- Job: steady an upright mast on the cross beam of a tractor-mounted log grapple against sideways pull. One stands on each side.
- Datum: the corner where the mast's side meets the beam's top, at 90°. The brace's axis meets each face 225 mm from it.
- Mast and beam are square tubes, 90 mm deep from front to rear, with corners rounded to 12 mm. Another plate, 8 mm thick, covers the front 38 mm of the mast's side, which leaves 52 mm, 40 mm of it flat. The brace stands 1 mm behind that plate.
- Load: 13 kN along the axis, push or pull.
- Mud and rain; water must not collect inside.
- 300 a year.

The brace only pushes and pulls, so a straight piece of square tube does the job. Its axis is 225 × √2 = 318 mm long.

I take S355 tube of 45 × 45 × 4 mm, which fits the free 52 mm, but not the flat 40 mm: its rear edge reaches 6 mm onto the rounded corners of mast and beam. There a gap of up to 1.6 mm opens under it, which the weld must fill. At the mast the front seam runs from the brace onto the plate, so it is laid once the plate is on. The tube's section is 622 mm², so 13 kN gives 21 MPa. Strength would allow less, but the wide foot spreads the force over the mast's wall.

Both ends are sawn at 45°, in opposite senses, so that one lies flat on the beam and the other on the mast. Each foot is 45 × 64 mm. The long side measures 363 mm and the short one 273 mm. Welded all round, the ends are closed against water without lids. Two saw cuts are the whole job.

The part in CadQuery (millimetres):

```python
"""Brace. The origin is where its axis meets the beam's top, 225 from the corner; z runs along the axis to the mast, and x points away from the corner."""

import math
import cadquery as cq

BRACE, BRACE_WALL, BRACE_R, BRACE_RISE = 45, 4, 7, 225
BRACE_L = BRACE_RISE * math.sqrt(2)


def box_tube(size, wall, radius, length):
    bore = size - 2 * wall
    outer = cq.Workplane("XY").rect(size, size).extrude(length).edges("|Z").fillet(radius)
    inner = cq.Workplane("XY").rect(bore, bore).extrude(length).edges("|Z").fillet(radius - wall)
    return outer.cut(inner)


# side view between the two mitres
mitred = (
    cq.Workplane("XZ")
    .polyline([(-BRACE, BRACE), (BRACE, -BRACE), (BRACE, BRACE_L + BRACE), (-BRACE, BRACE_L - BRACE)])
    .close()
    .extrude(BRACE, both=True)
)

result = (
    box_tube(BRACE, BRACE_WALL, BRACE_R, BRACE_L + 2 * BRACE)
    .translate((0, 0, -BRACE))
    .intersect(mitred)
)
```
